Closing the base of a micro servo, this cover holds up the circuit board and secures the lead against a 20 N tug. Taking z from the base's outer face and x from mid-length (mm), it meets the 23.2 by 12 case at z 5.6, carries a board 10 wide and 0.8 thick at z 2.2, which runs from x -10.5 to 8.5 and is notched to 7 wide at its -x end, with components beneath it, and lies under four ribs of the case that press on the board's edges at x -1.5 and 7.5; four 1 mm screws at x ±10.4, y ±4.8, with heads 1.9 across and 0.8 high, must not stand proud of the base. Three 1.1 cores, side by side at 1.25 pitch, leave at the +x end, past a tongue of the case 3.9 wide whose inner face is at x 10.6 and which ends at z 2.1; 100,000 covers a year.

The tug decides the shape of this moulding in glass-filled nylon. A jaw stands across the output end, and a bought 2.5 mm cable tie, drawn tight round the cores just above it, lodges on its top. Drawn to 30 N, the strap presses the cores with 60 N on each face, so with friction of 0.4 it grips them to 48 N. The tie goes on before the board is put in, with its head inward over the board and slack left between it and the solder. Squeezing the 1.1 mm cores to 0.85 mm between jaw and tongue would save the tie, but does not hold 20 N. A tongue 0.8 mm thick that hangs 3.5 mm from the case has nothing behind it, so about 17 N at its tip (moist nylon, 6000 MPa) springs it out by the whole 0.25 mm of squeeze; with friction of 0.4, a lead pulled out at the end slips at about 10 N, half the need. The case's designer is asked to cut the tongue back from z 2.1 to end at z 4, level with the jaw's top. It joins the case's wall over only 0.72 mm, and a 20 N pull out at the end, bearing on a tip at z 2.1, would load that root to about 210 MPa, more than moist nylon bears; cut back, it sees about 95 MPa. The gap there is 1.35 mm, too narrow for the tie, which is about 3 mm thick with the cores in it. The first mouldings must be pulled to 20 N with the tie fitted. Below, a slot 4 mm wide and 4 mm high, drawn for the shorter tongue, lets the lead out at the base or the end; the jaw's ramped top guides the cores into it as the cover slides on.

Four ribs reach 0.04 mm past the board's underside, directly below the case's ribs, and crush slightly to clamp it. The corners are recessed 0.9 mm for the 0.8 mm screw heads, with 0.8 mm of floor carried round inside them. The recesses are open at the corners, which avoids thin slivers of wall outside the heads.

CAD program (build123d, mm):

```python
"""Bottom cover."""

import math
from functools import cache
from build123d import *

LENGTH = 23.2
WIDTH = 12
CORNER_R, EDGE_R, SEAM_BREAK = 0.4, 0.2, 0.08
WALL, DRAFT, INSIDE_R, FLOOR_R = 0.8, 0.5, 0.25, 0.15
LEAN = math.tan(math.radians(DRAFT))
LOWER_SEAM, UPPER_SEAM = 5.6, 15.6
OUTPUT_X, CENTRES = 5.7, 6.3
PIN_X = OUTPUT_X - CENTRES
DIMPLE_X, DIMPLE_D, DIMPLE_DEPTH, DIMPLE_STUB = -8, 2.2, 0.35, 1
SCREW_X, SCREW_Y, SCREW_SEAT = 10.4, 4.8, 0.9
SCREW_CLEAR = 1.05
POST_R = 1.1
SCREWS = [(sx * SCREW_X, sy * SCREW_Y) for sx in (1, -1) for sy in (1, -1)]
POCKET_PLAY = 0.1
RIB_W, RIB_Y, RIB_X, CRUSH = 1, 4.3, 7.5, 0.04  # ribs are drawn by CRUSH into what they grip
SLOT_W, SLOT_Z, SLOT_X = 4, 4, 9.5  # the case's tongue ends at SLOT_Z, level with the jaw's top
FOOT = (UPPER_SEAM - LOWER_SEAM) * LEAN  # what the draft takes off each side at the lower seam
TONGUE_X = LENGTH / 2 - FOOT - SEAM_BREAK - WALL  # its inner face
RECESS_R = 1.1
JAW_GAP, JAW_TOP, JAW_LEAD = 0.85, 4, 0.5  # at its top the jaw leaves JAW_GAP + JAW_LEAD: the cores pass, the cable tie round them doesn't
JAW_X = TONGUE_X - JAW_GAP
MESHES = [(0.2, 8, 50), (0.3, 9, 33), (0.3, 9, 33), (0.3, 9, 33)]
END_PLAY = 0.05
MOTOR_X = PIN_X - MESHES[0][0] * (MESHES[0][1] + MESHES[0][2]) / 2
MOTOR_FLATS = 8
CROSS_WALL_X = MOTOR_X + MOTOR_FLATS / 2 + POCKET_PLAY
BOARD_Z = 2.2
BOARD_RIBS = (CROSS_WALL_X + WALL, RIB_X)
LOW = (Align.CENTER, Align.CENTER, Align.MIN)


def level(z):
    return Plane.XY.offset(z)


def corner_blocks(radius, corner=POST_R):
    """Four blocks that fill the case's corners, rounded about the screws."""
    reach = 3
    with BuildSketch() as blocks:
        with Locations([(x + math.copysign(reach - radius, x), y + math.copysign(reach - radius, y)) for x, y in SCREWS]):
            RectangleRounded(2 * reach, 2 * reach, corner)
    return blocks.sketch


def case_outline():
    with BuildSketch() as outline:
        RectangleRounded(LENGTH, WIDTH, CORNER_R)
    return outline.sketch


def room_outline(inset=0.0, post=POST_R):
    """The inside of the case between its walls and screw posts."""
    posts = corner_blocks(post)
    with BuildSketch() as room:
        Rectangle(LENGTH - 2 * (WALL + inset), WIDTH - 2 * (WALL + inset))
        add(posts, mode=Mode.SUBTRACT)
        fillet([v for v in room.vertices() if max(abs(v.X) - LENGTH / 2, abs(v.Y) - WIDTH / 2) > -WALL - inset - END_PLAY], INSIDE_R)
    return room.sketch


def drafted(d, z0, z1, x=0.0, y=0.0, angle=DRAFT):
    """A round boss or hole, d across at z0, that narrows toward z1."""
    return Solid.make_cone(d / 2, d / 2 - abs(z1 - z0) * math.tan(math.radians(angle)), abs(z1 - z0), Plane((x, y, z0), z_dir=(0, 0, z1 - z0)))


def tapered(outline, z0, z1):
    """The outline, true to size at z0, extruded to z1 with draft."""
    start = Plane((0, 0, z0), z_dir=(0, 0, z1 - z0))
    prisms = [Solid.extrude(Pos(Z=z0) * face, (0, 0, z1 - z0)) for face in outline.faces()]
    return Part([prism.draft([side for side in prism.faces() if abs(side.normal_at().Z) < 0.5], start, DRAFT) for prism in prisms])


def dimple(place):
    """A round dimple with its stub, sunk along -z of place."""
    with BuildPart() as sunk:
        add(drafted(DIMPLE_D + 0.3, 0.2, -DIMPLE_DEPTH, angle=35))
        add(drafted(DIMPLE_STUB, -DIMPLE_DEPTH, -DIMPLE_DEPTH / 2, angle=20), mode=Mode.SUBTRACT)
    return place * sunk.part


def board_ribs():
    """The plan of the four ribs that the board is clamped by."""
    with BuildSketch() as plan:
        with Locations([(x, side * (RIB_Y + (WIDTH - WALL) / 2) / 2) for x in BOARD_RIBS for side in (1, -1)]):
            Rectangle(RIB_W, (WIDTH - WALL) / 2 - RIB_Y)
    return plan.sketch


@cache
def cover_skin():
    """The bottom cover as a solid, with the recesses for the screw heads and the mouth of the lead slot."""
    recesses, gate = corner_blocks(RECESS_R), dimple(Location((DIMPLE_X, 0, 0), (180, 0, 0)))
    with BuildPart() as skin:
        add(tapered(case_outline(), LOWER_SEAM, 0))
        fillet(skin.edges().group_by(Axis.Z)[0], EDGE_R / 2)
        extrude(recesses, amount=SCREW_SEAT, mode=Mode.SUBTRACT)
        add(gate, mode=Mode.SUBTRACT)
        with BuildSketch(Plane.XZ):
            Polygon((SLOT_X, 0), (LENGTH, 0), (LENGTH, SLOT_Z), (SLOT_X + SLOT_Z * LEAN, SLOT_Z), align=None)
        extrude(amount=SLOT_W / 2, both=True, mode=Mode.SUBTRACT)
    return skin.part


skin, outline, corners, ribs = cover_skin(), room_outline(), corner_blocks(RECESS_R + WALL, RECESS_R + WALL), board_ribs()
with BuildPart() as ledges:  # an even wall round the screw heads' recesses, clear of the parts under the board
    extrude(corners, amount=SCREW_SEAT + WALL)
    chamfer(ledges.edges().group_by(Axis.Z)[-1], WALL / 2)
with BuildPart() as jaw:  # it spans the posts; its ramp guides the lead out as the cover slides on, and the lead's tie lodges on its top
    with BuildSketch(Plane.XZ):
        back = SLOT_X - WALL
        Polygon((back, 0), (JAW_X, 0), (JAW_X, JAW_TOP - 2 * JAW_LEAD), (JAW_X - JAW_LEAD, JAW_TOP), (back + JAW_TOP * LEAN, JAW_TOP), align=None)
    extrude(amount=SCREW_Y - POST_R / 2, both=True)
with BuildPart() as room:
    add(tapered(outline, LOWER_SEAM, WALL))
    fillet(room.edges().group_by(Axis.Z)[0], FLOOR_R)
    add(ledges.part, mode=Mode.SUBTRACT)
    add([tapered(ribs, 0, BOARD_Z + CRUSH), jaw.part], mode=Mode.SUBTRACT)
    add(drafted(DIMPLE_D + 2 * WALL, WALL, WALL + DIMPLE_DEPTH, DIMPLE_X, angle=45), mode=Mode.SUBTRACT)
with BuildPart() as cover:
    add(skin)
    add(room.part, mode=Mode.SUBTRACT)
    with BuildSketch(level(SLOT_Z)):  # the tongue's slot, open to the seam
        with Locations((JAW_X, 0)):
            Rectangle(SLOT_W, SLOT_W, align=(Align.MIN, Align.CENTER))
    extrude(amount=LOWER_SEAM - SLOT_Z, taper=-DRAFT, mode=Mode.SUBTRACT)
    with Locations([(x, y, SCREW_SEAT) for x, y in SCREWS]):
        Cylinder(SCREW_CLEAR / 2, LOWER_SEAM - SCREW_SEAT, align=LOW, mode=Mode.SUBTRACT)

result = cover.part
```
